We need the blade that carries the pivot rivet in a pair of kitchen shears. Measure from the rivet's centre, with x toward the tip and y toward this blade's edge; the other blade lies on the +z side of z = 0.

The rivet has a 5 mm tail and a 6.9 mm shoulder that seats on this blade's inner face; the tail is closed over the outer face, and the two must not turn on each other. When shut, the other blade's back passes (38, 7) and (85.5, 6.5), its edge (57, -6.2) and (85.5, 4), and no edge may be exposed. Its shank has a smooth nut recess at y = -5, x = -27 to -35.5, and a closing stop on y = 0 near x = -47, centred on z = 0.

Slippery shell and frozen fish must not slide out of the jaws. The rear end is moulded into a resin loop that reaches x = -162.5, y = 65 and takes 200 N as far back as (-162.5, 52.5). Wet, salty use; 30,000 a year.

Slippery food decides the edge: 40 V notches, 1.5 mm apart and 0.3 mm deep, start 18 mm from the pivot. They are ground after hardening, like the 40° bevel they run up.

The steel is 420 stainless, pressed from 2.5 mm strip and ground to about 2.3 mm at the pivot. It is pressed with a 0.6 mm bow from x = -12 to the tip, hollow toward the other blade, so that the edges bear on each other; the model shows it sprung to 0.12 mm, as it sits when shut. The hole is 5 mm, to suit the tail, and leaves the shoulder a seat all round it.

Opposite the smooth recess, the shank has two scallops with a rounded tooth between them, 31.5 mm behind the pivot, which concentrates the force on the nut. The first scallop leaves the shank's weakest section, 11.7 mm deep. There 200 N at 143 mm gives 200 x 143 / (2.3 x 11.7² / 6) = about 550 MPa; at 52 to 55 HRC the steel yields above 1,300 MPa. A 4 mm radius softens the corner.

Behind the scallops the shank is cranked onto z = 0, where its lug meets the stop. A long tang with a leg, a spur and a 5 mm hole anchors the loop.

The model, in CadQuery:

```python
"""Rear blade."""

import math
import cadquery as cq


def tan(degrees):
    return math.tan(math.radians(degrees))


STRIP_T, GRIND_STOCK = 2.5, 0.1
BLADE_T = STRIP_T - 2 * GRIND_STOCK
TAPER_X, TIP_T = 8, 1.4  # the outer face is ground thinner from here to the tip
EDGE_BEVEL = (0, 40)
REAR_RELIEF, REAR_CHAMFER = (-0.7, 19), (-1.2, 35)
TIP_X, TIP_R, SHOULDER_R = 85.5, 0.8, 2
FRONT_EDGE = [(-13, 8.5), (57, 6.2), (TIP_X, -4)]  # arcs through three points
FRONT_BACK = [(-12, -13), (38, -7), (TIP_X, -6.5)]
GUARD = 0.6  # shut, each edge lies this far inside the other blade's back
REAR_EDGE = [(x, -y - (GUARD if x > 0 else 0)) for x, y in FRONT_BACK]
REAR_BACK = [(x, -y - GUARD) for x, y in FRONT_EDGE]
EDGE_X = 13  # both edges are sharp from here to the tip
NOTCH_X, NOTCH_PITCH, NOTCH_W, NOTCH_DEPTH, NOTCHES = 18, 1.5, 1, 0.3, 40  # the rear edge is serrated to hold the food
THROAT, THROAT_X, THROAT_R = (-13, 15.2, 60), 8, 30  # the rear shank sweeps down into its edge
RUN_OUT = (-4, 20)  # the rear bevel fades out toward the pivot
SCALLOPS = [(-25.5, 8, 4), (-31.5, 1.2, 1.8), (-39, 8.5, 3.5), (-44.5, 0, 2)]  # toothed jaw
LUG = [(-49.5, 0, 2), (-52.5, 9, 3)]  # the flats on Y = 0 meet as the closing stop
TANG = [(-66, 9.5, 30), (-160.5, 11, 2), (-160.5, 48, 1.8), (-156.5, 48, 1.8), (-156.5, 14.5, 6), (-115, 17, 100), (-54, 20, 7)]
SPUR = [(-60, 48, 1.6), (-56.5, 49, 1.6), (-44, 26, 3), (-45.5, 21.2, 1.5)]
TANG_HOLE_AT, TANG_HOLE_D = (-52.5, 15.5), 5  # the resin keys through it
CRANK_X, CRANK_ANGLE = -33, 7  # behind this line the shanks are cranked into one plane
CRANK_END_X = CRANK_X - BLADE_T / 2 / tan(CRANK_ANGLE)
RIDE_END, RIDE_SLANT, RIDE_R = 24, 35, 20  # the ground ride fades out, with a radius, at a slanted line across the shank
RIDE_X = -12
BOW = 0.12  # as the blade sits when shut; it is pressed with 0.6
BOW_ARC = [(RIDE_X, 0), ((RIDE_X + TIP_X) / 2, -BOW), (TIP_X, 0)]
TAIL_D = 5
FAR = 200


def three_point_arc(points):
    return cq.Edge.makeThreePointArc(*[cq.Vector(*p) for p in points])


def stretch(arc, x0, x1):
    """Three points of the same circle, from x0 to x1."""
    circle = three_point_arc(arc)
    c, r = circle.arcCenter(), circle.radius()
    return [(x, c.y - math.copysign(math.sqrt(r**2 - (x - c.x) ** 2), c.y)) for x in (x0, (x0 + x1) / 2, x1)]


def rounded(wire, corners):
    for x, y, radius in corners:
        corner = min(wire.Vertices(), key=lambda v: (v.Center() - cq.Vector(x, y, 0)).Length)
        wire = wire.fillet2D(radius, [corner])
    return wire


def outline(corners, edge, back, heel_r):
    """A blade's profile: from the shoulder round shank and tang, along the edge to the tip, and home along the back."""
    wire = (
        cq.Workplane("XY")
        .moveTo(*edge[0])
        .threePointArc(edge[1], edge[2])
        .lineTo(*back[2])
        .threePointArc(back[1], back[0])
        .polyline([c[:2] for c in corners], includeCurrent=True)
        .close()
        .val()
    )
    return rounded(wire, [*corners, (*edge[0], heel_r), (*edge[-1], TIP_R), (*back[-1], TIP_R), (*back[0], SHOULDER_R)])


def to_tip(arc, x):
    return three_point_arc(stretch(arc, x, TIP_X + 4))


def rear_edge():
    edge = to_tip(REAR_EDGE, EDGE_X)
    fade = cq.Edge.makeTangentArc(edge.startPoint(), edge.tangentAt(0) * -1, cq.Vector(*RUN_OUT))
    fade = cq.Edge.makeThreePointArc(fade.endPoint(), fade.positionAt(0.5), fade.startPoint())
    return cq.Wire.assembleEdges([fade, edge])


def back_line(arc):
    return cq.Wire.assembleEdges([three_point_arc(stretch(arc, TIP_X + 4, arc[0][0] - 4))])


def wheel_pass(path, *section):
    """What a wheel of that section (inward, z) takes off along a path that has the metal on its right."""
    start = path.positionAt(0)
    inward = path.tangentAt(0).cross(cq.Vector(0, 0, 1))
    wheel = cq.Wire.makePolygon([start + inward * u + cq.Vector(0, 0, z) for u, z in section], close=True)
    return cq.Solid.sweep(wheel, [], path)


def bevel(path, z, angle):
    width = (BLADE_T + z) / tan(angle) + 0.5
    return wheel_pass(path, (-0.5, z + 0.5 * tan(angle)), (width, z - width * tan(angle)), (-0.5, z - width * tan(angle)))


def notches():
    """The three corners of each V in the rear edge, from the throat outward."""
    edge = to_tip(REAR_EDGE, NOTCH_X)
    places = [(edge.positionAt(u), edge.tangentAt(u)) for u in (i * NOTCH_PITCH / edge.Length() for i in range(NOTCHES))]
    return [
        (at - way * (NOTCH_W / 2), at + way.cross(cq.Vector(0, 0, NOTCH_DEPTH)), at + way * (NOTCH_W / 2))
        for at, way in places
    ]


def blade(profile, edge, back, relief, chamfer, hole_d):
    # seen from the edge: the bow, the ride and the crank
    side = (
        cq.Workplane("XZ")
        .moveTo(*BOW_ARC[0])
        .threePointArc(BOW_ARC[1], BOW_ARC[2])
        .polyline(
            [
                (TIP_X, -TIP_T),
                (TAPER_X, -BLADE_T),
                (CRANK_X - GRIND_STOCK / tan(CRANK_ANGLE), -BLADE_T),
                (CRANK_END_X, -STRIP_T / 2),
                (-FAR, -STRIP_T / 2),
                (-FAR, STRIP_T / 2),
                (CRANK_END_X, STRIP_T / 2),
                (CRANK_X, GRIND_STOCK),
                (RIDE_X, GRIND_STOCK),
            ],
            includeCurrent=True,
        )
        .close()
        .extrude(FAR, both=True)
    )
    ride = (
        cq.Workplane("XZ")
        .center(-RIDE_END - RIDE_R + FAR / 2, RIDE_R)
        .slot2D(FAR, 2 * RIDE_R)
        .extrude(FAR, both=True)
        .rotate((0, 0, 0), (0, 0, 1), -RIDE_SLANT)
    )
    return (
        cq.Workplane("XY")
        .add(profile)
        .toPending()
        .extrude(STRIP_T, both=True)
        .intersect(side)
        .cut(ride)
        .cut(cq.Workplane("XY").circle(hole_d / 2).extrude(STRIP_T, both=True))
        .cut(cq.Workplane("XY").center(*TANG_HOLE_AT).circle(TANG_HOLE_D / 2).extrude(STRIP_T, both=True))
        .cut(bevel(edge, *relief))
        .cut(bevel(edge, *EDGE_BEVEL))
        .cut(bevel(back, *chamfer))
    )


def make_rear_blade():
    profile = outline(SCALLOPS + LUG + TANG + SPUR + [THROAT], stretch(REAR_EDGE, THROAT_X, TIP_X), REAR_BACK, THROAT_R)
    body = blade(profile, rear_edge(), back_line(REAR_BACK), REAR_RELIEF, REAR_CHAMFER, TAIL_D)
    grooves = []
    for left, root, right in notches():  # each runs up the edge's bevel and out into the relief
        way = (root - (left + right) * 0.5).normalized() - cq.Vector(0, 0, tan(EDGE_BEVEL[1]))
        vee = cq.Wire.makePolygon([left * 1.2 - root * 0.2, root, right * 1.2 - root * 0.2], close=True)
        grooves.append(cq.Solid.extrudeLinear(vee, [], way * BLADE_T))
    return body.cut(cq.Compound.makeCompound(grooves))


result = make_rear_blade()
```
